- One of seven thin uprights between a chair's seat and its crest rail; the sitter's back rests on them.
- Seat end: a pine deck 46 mm thick, with room for a blind socket 30 mm deep along the spindle.
- Crest end: blind sockets 9.5 mm across in a 20 mm thick rail. From the deck to the rail's lower edge it is 427 mm at the middle spindle and 435 mm at the outer ones. The rail is bored 31 mm deep in the middle and 23 mm at the outer places.
- Load: a ninth of 300 N, about 33 N, backwards at the rail, 435 mm above the deck. It should flex and spring back.
- The tops are sprung into the rail during assembly.
- Round work over 300 mm is routed.
- 1,400 a year.

A spindle works as a spring, so it is ash, sawn along straight grain. It bends most at the deck: 33 N × 435 mm is 14.5 Nm, or about 45 MPa at 14.9 mm. With a 12.7 mm tenon it would be 72. So the foot keeps its full thickness through its 30 mm socket and 7 mm above the deck. From there it thins to 9.4 mm at the rail, where there is little bending and little wood around the hole.

All seven are identical, about 485 mm long, though the rail's height differs. The length gives the outer ones 20 mm in the rail, and the middle one then goes in about 28 mm. None touches the bottom of its hole, so no spindle keeps the rail from going home.

Both ends have 1 mm chamfers and 0.1 mm of glue play. The piece is routed round, as it is too long for the lathe.

The part in OpenSCAD (millimetres):

```openscad
/* Spindle. */

$fn = 96;

GLUE_PLAY = 0.1;
END_CHAMFER = 1;
SPINDLE_HOLE = 15;  // in the deck
SPINDLE_DEEP = 30;
CREST_HOLE = 9.5;
SPINDLE_FOOT = 7;
SPINDLE_RUN = [[110, 14], [220, 13], [330, 11.5], [424, CREST_HOLE - GLUE_PLAY]];  // [z, diameter]
REACH = 455;  // above the deck; the spindles are all as long as the outer ones
STEPS = 16;  // per span of the curve

foot_r = (SPINDLE_HOLE - GLUE_PLAY) / 2;
tenon_r = (CREST_HOLE - GLUE_PLAY) / 2;

// Knots of the curved side, as [radius, z]
knots = [[foot_r, SPINDLE_FOOT], for (p = SPINDLE_RUN) [p[1] / 2, p[0]]];
last = len(knots) - 1;

function rise(i) = knots[i + 1][1] - knots[i][1];
function grade(i) = (knots[i + 1][0] - knots[i][0]) / rise(i);

// Divided difference of the radius over z
function divided(p) =
    let (n = len(p) - 1)
    n == 0 ? p[0][0]
    : (divided([for (i = [1 : n]) p[i]]) - divided([for (i = [0 : n - 1]) p[i]]))
        / (p[n][1] - p[0][1]);

// Slope at a of the cubic through four knots
function end_slope(a, b, c, d) =
    divided([a, b])
    + (a[1] - b[1]) * (divided([a, b, c]) + (a[1] - c[1]) * divided([a, b, c, d]));

// Settles the inner slopes until the curvature is continuous
function settle(m, rounds = 40) =
    rounds == 0 ? m
    : settle([
        for (i = [0 : last])
            i == 0 || i == last ? m[i]
            : let (a = rise(i - 1), b = rise(i))
                (3 * (b * grade(i - 1) + a * grade(i)) - b * m[i - 1] - a * m[i + 1])
                    / (2 * (a + b))
    ], rounds - 1);

slopes = settle([
    end_slope(knots[0], knots[1], knots[2], knots[3]),
    for (i = [1 : last - 1]) grade(i),
    end_slope(knots[last], knots[last - 1], knots[last - 2], knots[last - 3])
]);

// Point on span i, with t from 0 to 1
function side(i, t) = [
    (1 + 2 * t) * pow(1 - t, 2) * knots[i][0]
        + t * pow(1 - t, 2) * rise(i) * slopes[i]
        + t * t * (3 - 2 * t) * knots[i + 1][0]
        + t * t * (t - 1) * rise(i) * slopes[i + 1],
    knots[i][1] + t * rise(i)
];

rotate_extrude()
    polygon([
        [0, -SPINDLE_DEEP],
        [foot_r - END_CHAMFER, -SPINDLE_DEEP],
        [foot_r, END_CHAMFER - SPINDLE_DEEP],
        for (i = [0 : last - 1], s = [0 : STEPS - 1]) side(i, s / STEPS),
        knots[last],
        // a plain tenon with a chamfered end
        [tenon_r, REACH - END_CHAMFER],
        [tenon_r - END_CHAMFER, REACH],
        [0, REACH]
    ]);
```
